- This link joins a robot's upper arm to its forearm. It swings on J3 and holds the drive of J4, the forearm's roll axis.
- Datum: J3 axis, midway across; x forward, y left, z up. The upper arm's fork is 125 wide.
- Left: J3 reducer, flange 93 × 10 and body 72, from y = 62 to its output face at y = 24. That face has eight M6 on a 32 circle and a 12 mm centre hole. A steel ring 44 × 2, with a 20 bore, lies under the screw heads.
- Right: bearing 40 × 52 × 7 and seal 42 × 52 × 4, ending at y = −61. Cables enter through it.
- J4 axis: z = 75. Reducer flange 84 at x = 52, spigot 62, eight M4 on a 75 circle; seal 65 × 85 × 6 ahead of it.
- J4 motor plate: front face at x = 14.5, three M4 at (y, z) from the J4 axis: (25, 29), (−40, 20), (−42, −15). Its motor, 40 square, runs back to x = −81 at y = −13, z = 25.
- M8 stop buffers, both sides, at x = 51, z = 45.
- Peak torque: J3 90 N m, J4 30 N m. Coolant spray. 4,000 a year.

Two drives at right angles and a cable path have to fit inside one link. I make it a hollow A356 casting from a steel die with a sand core, with walls of 4 mm.

It is 122 mm wide, and 123 over two pads under the lid's screws, so at least 1 mm stays free to each side of the fork. The J3 reducer sinks into a pocket on the left and bolts to a web that is 8 mm thick under the screws and 6 to 7 mm round them. At 90 N m the eight M6 carry 90 / 0.016 = 5.6 kN by friction; at about 9 kN of preload each and a friction of 0.15 they hold 10.8 kN.

The front ends in a flat nose, bored in one line for the J4 seal and spigot. Three cast posts reach back from the front to carry the motor plate.

The top rear corner is cut off at 34° and left open under a lid face, so motor and belt go in from there. Small raised pads take the buffers, so the side faces round them can stay as cast. The stop threads are 16 mm deep, and the hollow lower corners of the nose alone would cut into them 10 to 13 mm down, so that coolant could creep in along them. A bar 16 mm thick is therefore cast across each of these corners. It leaves 4 mm of metal round the thread and closes its end, and the sand core still passes below it, 7.5 mm thick. Threadlocker keeps the buffers from working loose.

The model, in CadQuery:

```python
"""Elbow housing."""

import math
import cadquery as cq

ELBOW_RISE = 75
LEAD = 0.5
EDGE_BREAK = 0.4
BOND = 0.025
PITCH = {4: 0.7, 8: 1.25}
CLEAR = {6: 6.6}
HEAD = {4: (7, 3)}  # ISO 4762: head, key
DRAFT = 1.5
STOCK = 1.5
RIM = 5
SCREW_EDGE = {4: 5.5}  # from a cover's edge to its screws
REDUCER_20 = {"flange": 93, "body": 72, "length": 38, "output": 45, "out_circle": 32, "out_holes": 8, "centre": 12}
HOLLOW_FLANGE = 84
HOLLOW_CIRCLE = 75
HOLLOW_COVER = 62
J4_MOTOR_X = 11.5
J4_POST = 11
J4_POSTS = ((-25, 29), (40, 20), (42, -15))
MOTOR_PLATE_THICK = 3
BEARING = {"6808": (40, 52, 7)}
SEAL = {"J3": (42, 52, 4), "J4": (65, 85, 6)}
STOP_THREAD = 8
STOP_SHANK = 12
STOP_D = 13
J3_INPUT_Y = 62
ELBOW_R, ELBOW_HALF, ELBOW_EDGE, NOSE_X, NOSE_HALF, NOSE_HEIGHT, NOSE_CORNER = 54, 61, 4, 78, 56, 102, 14
ELBOW_SIDE = ((0, 0, ELBOW_R), (33, 119, 9), (-79, 119, 9), (-71, 8, 17))
LID_X, LID_Z, LID_SLOPE, LID = -26, 87, 34, (120, 144)
STOP_X, STOP_Z = 51, 45
ELBOW_WEB, J4_FLANGE_X = 8, 52


def polar(r, angle):
    return r * math.cos(math.radians(angle)), r * math.sin(math.radians(angle))


def ring(d, count, start=0.0):
    """Points on a bolt circle."""
    return tuple(polar(d / 2, start + 360 * k / count) for k in range(count))


def corners(width, height):
    return tuple((sx * width / 2, sy * height / 2) for sx, sy in ((1, 1), (-1, 1), (-1, -1), (1, -1)))


def oblong(width, height, r, x=0.0, y=0.0):
    """The circles of a rounded rectangle."""
    return tuple((x + u, y + v, r) for u, v in corners(width - 2 * r, height - 2 * r))


def rise(run, angle):
    return run * math.tan(math.radians(angle))


def contour(circles, inset=0.0):
    """Centre, radius, first and last angle of each arc of the outline round the circles."""
    angles = [
        math.degrees(math.atan2(b[1] - a[1], b[0] - a[0]) - math.acos((a[2] - b[2]) / math.dist(a[:2], b[:2])))
        for a, b in zip(circles, (*circles[1:], circles[0]))
    ]
    return [
        (x, y, r - inset, angles[k - 1], angles[k - 1] + (angles[k] - angles[k - 1]) % 360)
        for k, (x, y, r) in enumerate(circles)
    ]


def outline(plane, circles, inset=0.0):
    """The wire that is drawn round the circles."""
    sketch = cq.Workplane(plane)
    if len(circles) == 1:
        x, y, r = circles[0]
        return sketch.moveTo(x, y).circle(r - inset)
    arcs = []
    for x, y, r, first, last in contour(circles, inset):
        ends = [polar(r, a) for a in (first, (first + last) / 2, last)]
        arcs.append([(x + u, y + v) for u, v in ends])
    sketch = sketch.moveTo(*arcs[-1][2])
    for start, middle, end in arcs:
        sketch = sketch.lineTo(*start).threePointArc(middle, end)
    return sketch.close()


def discs(plane, d, points=((0, 0),)):
    return cq.Workplane(plane).pushPoints(points).circle(d / 2)


def left(y, x=0.0, z=0.0):
    return cq.Plane((x, y, z), (1, 0, 0), (0, 1, 0))


def right(y, x=0.0, z=0.0):
    return cq.Plane((x, y, z), (1, 0, 0), (0, -1, 0))


def front(x, y=0.0, z=0.0):
    return cq.Plane((x, y, z), (0, 1, 0), (1, 0, 0))


def rear(x, y=0.0, z=0.0):
    return cq.Plane((x, y, z), (0, -1, 0), (-1, 0, 0))


def offset(plane, distance):
    """The plane, moved along its normal."""
    return cq.Plane(plane.origin + plane.zDir * distance, plane.xDir, plane.zDir)


def drafted(circles, half, inset=0.0):
    """A side outline drawn out both ways from the parting plane y = 0, with draft."""
    parting = outline(right(0), circles, inset).val()
    end = outline(right(-half), circles, inset + rise(half, DRAFT)).val()
    if half > 0:
        end = outline(right(-half), circles, inset + rise(half, DRAFT)).val()
    return cq.Workplane(obj=cq.Solid.makeLoft([parting, end], True)).mirror("XZ", union=True)


def slot(length, width, x=0.0, y=0.0, angle=0.0):
    u, v = polar((length - width) / 2, angle)
    return (x + u, y + v, width / 2), (x - u, y - v, width / 2)


def barrelled(width, height, radius):
    """A rounded rectangle whose top and bottom lean away from x = 0 by the draft."""
    half, high = width / 2, height / 2
    edge = high - rise(half, DRAFT)
    points = [(half, edge), (0, high), (-half, edge), (-half, -edge), (0, -high), (half, -edge), (half, edge)]
    return cq.Sketch().polygon(points).vertices().fillet(radius)


def on_rim(circles, inset, places):
    """Points along an outline: 0 to 1 runs over the first arc, 1 to 2 over the straight after it, and so on."""
    arcs, points = contour(circles, inset), []
    for place in places:
        k, part = int(place) // 2, place % 1
        (x, y, r, first, last), (u, v, s, start, _) = arcs[k], arcs[(k + 1) % len(arcs)]
        if int(place) % 2:
            (a, b), (c, d) = polar(r, last), polar(s, start)
            px = (x + a) * (1 - part) + (u + c) * part
            py = (y + b) * (1 - part) + (v + d) * part
        else:
            a, b = polar(r, first + part * (last - first))
            px, py = x + a, y + b
        points.append((round(px, 1), round(py, 1)))
    return tuple(points)


def turned(plane, points, profile):
    """Round pieces at the points of a plane, from half their section as (diameter, z)."""
    piece = (
        cq.Workplane("XZ")
        .polyline([(d / 2, z) for d, z in profile])
        .close()
        .revolve(360, (0, 0, 0), (0, 1, 0))
        .val()
    )
    return cq.Compound.makeCompound(
        [piece.moved(cq.Location(plane) * cq.Location(cq.Vector(x, y, 0))) for x, y in points]
    )


CENTRE = ((0, 0),)


def facing(plane, circles, stock):
    return outline(plane, circles, -3).extrude(stock + 1)


def seat(plane, d, depth):
    """A fitted bore with a lead-in."""
    return turned(plane, CENTRE, [(0, -depth), (d, -depth), (d, -LEAD), (d + 2 * LEAD, 0), (0, 0)])


def holes(plane, points, d, depth):
    return discs(plane, d, points).extrude(-depth)


def tap_drill(d, depth):
    """Diameter and depth of the hole under a thread."""
    return round(d - PITCH[d], 2), depth + 2 * PITCH[d]


def tapped(plane, points, d, depth):
    drill, bottom = tap_drill(d, depth)
    return turned(
        plane,
        points,
        [(0, 0), (d, 0), (d, -depth), (drill, -depth), (drill, -bottom), (0, -bottom - rise(drill / 2, 20))],
    )


def bevel(plane, length):
    """A chamfer on an edge along the plane's x axis, open toward its +y"""
    return (
        cq.Workplane("YZ")
        .polyline([(-EDGE_BREAK - 1, 1), (1, -EDGE_BREAK - 1), (1, 1)])
        .close()
        .extrude(length / 2, both=True)
        .val()
        .moved(cq.Location(plane))
    )


LID_CIRCLES = oblong(*LID, 9)
LID_PLACES = (0.5, 2.5, 3.5, 4.5, 6.5, 7.5)
LID_SCREWS = on_rim(LID_CIRCLES, SCREW_EDGE[4], LID_PLACES)
LID_MOUTHS = on_rim(LID_CIRCLES, -9, LID_PLACES)


def screw_bays(grow):
    """Circles of the bays in the lid's edge that the screw heads sit in."""
    r = HEAD[4][0] / 2 + 0.8 + grow
    return [((*screw, r), (*mouth, r + 1)) for screw, mouth in zip(LID_SCREWS, LID_MOUTHS)]


LID_FACE = cq.Plane((LID_X, 0, LID_Z), (0, -1, 0), (-polar(1, LID_SLOPE)[1], 0, polar(1, LID_SLOPE)[0]))
J3_OUTPUT_Y = J3_INPUT_Y - REDUCER_20["length"]
J4_POST_FACE = rear(J4_MOTOR_X + MOTOR_PLATE_THICK, 0, ELBOW_RISE)
HOLLOW_HOLES = ring(HOLLOW_CIRCLE, 8, 22.5)


def above_lid(distance):
    """All that lies further out than this from the lid face."""
    return cq.Workplane(offset(LID_FACE, distance)).rect(400, 400).extrude(200)


def elbow_skin():
    nose = (
        cq.Workplane(front(30, 0, ELBOW_RISE))
        .placeSketch(barrelled(2 * NOSE_HALF, NOSE_HEIGHT, NOSE_CORNER))
        .extrude(NOSE_X + STOCK - 30)
    )
    # the seam where the nose leaves the body
    seam = cq.selectors.BoxSelector(
        (30, -NOSE_HALF - 0.5, ELBOW_RISE - NOSE_HEIGHT / 2 - 0.5),
        (ELBOW_R, NOSE_HALF + 0.5, ELBOW_RISE + NOSE_HEIGHT / 2 + 0.5),
        boundingbox=True,
    )
    depth = ELBOW_HALF - J3_OUTPUT_Y - 1
    r = (REDUCER_20["flange"] + 3) / 2
    reducer = cq.Solid.makeCone(r, r - rise(depth, 2), depth, cq.Vector(0, ELBOW_HALF, 0), cq.Vector(0, -1, 0))
    return (
        drafted(ELBOW_SIDE, ELBOW_HALF)
        .faces("<Y or >Y")
        .edges()
        .fillet(ELBOW_EDGE)
        .union(nose)
        .edges(seam)
        .fillet(0.9)
        .union(drafted(slot(30, 9, LID_X - 7, LID_Z - 14, 100), ELBOW_HALF + 0.5))  # pads under the lid's middle screws
        .union(drafted(((STOP_X, STOP_Z, (STOP_D + 6) / 2),), ELBOW_HALF + 1))
        .cut(above_lid(STOCK))
        .cut(reducer)  # the J3 reducer lies in here
    )


def elbow_room():
    bearing = BEARING["6808"][1]
    nose_corners = corners(2 * (NOSE_HALF - NOSE_CORNER), NOSE_HEIGHT - 2 * NOSE_CORNER - 1)
    room = (
        drafted(ELBOW_SIDE, ELBOW_HALF - 4, 4)
        .faces("<Y or >Y")
        .edges()
        .fillet(3)
        .union(discs(front(30, 0, ELBOW_RISE), 18, nose_corners).extrude(NOSE_X - 36))
        .cut(above_lid(-RIM))
        .union(outline(offset(LID_FACE, STOCK), LID_CIRCLES, RIM).extrude(-RIM - STOCK))
    )
    for boss in screw_bays(0.7):
        room = room.cut(outline(offset(LID_FACE, -15), boss).extrude(20))
    top = cq.Plane((0, 0, 40), (1, 0, 0), (0, 0, 1))
    return (
        room.union(outline(top, oblong(12, 60, 3, -75, -13)).extrude(15))  # the J4 motor drops in past the rim
        .cut(discs(offset(J4_POST_FACE, 1), J4_POST, J4_POSTS).extrude(-34))
        .cut(discs(left(J3_OUTPUT_Y - ELBOW_WEB + 2), 2 * ELBOW_R - 4).extrude(60))
        .cut(discs(left(J3_OUTPUT_Y - ELBOW_WEB - 1), REDUCER_20["output"]).extrude(4))
        .cut(discs(right(-ELBOW_HALF + 15), bearing + 7).extrude(15))
        .cut(discs(front(J4_FLANGE_X - 10, 0, ELBOW_RISE), HOLLOW_FLANGE + 4).extrude(20))
        # bars across the nose's lower corners, which keep the stop threads blind
        .cut(discs(right(0, STOP_X, STOP_Z), 2 * STOP_THREAD).extrude(ELBOW_HALF, both=True))
        .union(discs(front(30, 0, ELBOW_RISE), HOLLOW_COVER - 2 * STOCK).extrude(30))
        .union(
            discs(front(J4_FLANGE_X + STOCK, 0, ELBOW_RISE), SEAL["J4"][1] - 2 * STOCK).extrude(NOSE_X - J4_FLANGE_X)
        )
        .union(discs(left(-ELBOW_HALF), bearing - 2 * STOCK).extrude(20))
    )


skin = elbow_skin()
room = elbow_room()
part = skin.cut(room)

# J3 hub face, centring hole and screw holes
part = (
    part.cut(holes(left(J3_OUTPUT_Y + 1), CENTRE, REDUCER_20["body"] + 4, 1))
    .cut(holes(left(J3_OUTPUT_Y), CENTRE, REDUCER_20["centre"], ELBOW_WEB + 1))
    .cut(holes(left(J3_OUTPUT_Y), ring(REDUCER_20["out_circle"], REDUCER_20["out_holes"]), CLEAR[6], ELBOW_WEB + 1))
)

# left stop face and thread
part = part.cut(holes(left(ELBOW_HALF + 1, STOP_X, STOP_Z), CENTRE, STOP_D + 5, 1)).cut(
    tapped(left(ELBOW_HALF, STOP_X, STOP_Z), CENTRE, STOP_THREAD, STOP_SHANK + 4)
)

# J3 bearing seat and screw face
part = part.cut(
    seat(right(-ELBOW_HALF), BEARING["6808"][1] + BOND, BEARING["6808"][2] + SEAL["J3"][2])
).cut(holes(right(J3_OUTPUT_Y - ELBOW_WEB - 1), CENTRE, REDUCER_20["output"] + 1, 1))

# right stop face and thread
part = part.cut(holes(right(-ELBOW_HALF - 1, STOP_X, STOP_Z), CENTRE, STOP_D + 5, 1)).cut(
    tapped(right(-ELBOW_HALF, STOP_X, STOP_Z), CENTRE, STOP_THREAD, STOP_SHANK + 4)
)

# nose, J4 seal seat, J4 reducer pilot and threads
part = (
    part.cut(facing(front(NOSE_X, 0, ELBOW_RISE), oblong(2 * NOSE_HALF, NOSE_HEIGHT, 9), STOCK))
    .cut(seat(front(NOSE_X, 0, ELBOW_RISE), SEAL["J4"][1], NOSE_X - J4_FLANGE_X))
    .cut(seat(front(J4_FLANGE_X, 0, ELBOW_RISE), HOLLOW_COVER, 15))
    .cut(holes(front(J4_FLANGE_X, 0, ELBOW_RISE), HOLLOW_HOLES, 4, 14))
)

# lid face and threads
part = part.cut(facing(LID_FACE, oblong(LID[0] + 4, LID[1] + 14, 3), STOCK)).cut(
    tapped(LID_FACE, LID_SCREWS, 4, 8.5)
)

# J4 motor plate seats and threads
part = part.cut(holes(offset(J4_POST_FACE, 1), J4_POSTS, J4_POST + 2, 1)).cut(tapped(J4_POST_FACE, J4_POSTS, 4, 9))

# left and right edges of the lid face
for way in (1, -1):
    edge = cq.Plane((LID_X, way * ELBOW_HALF, LID_Z), LID_FACE.yDir * way, LID_FACE.zDir)
    part = part.cut(bevel(edge, LID[1] + 14))

# nose's rim
result = part.newObject(part.faces(">X").val().outerWire().Edges()).chamfer(EDGE_BREAK)
```
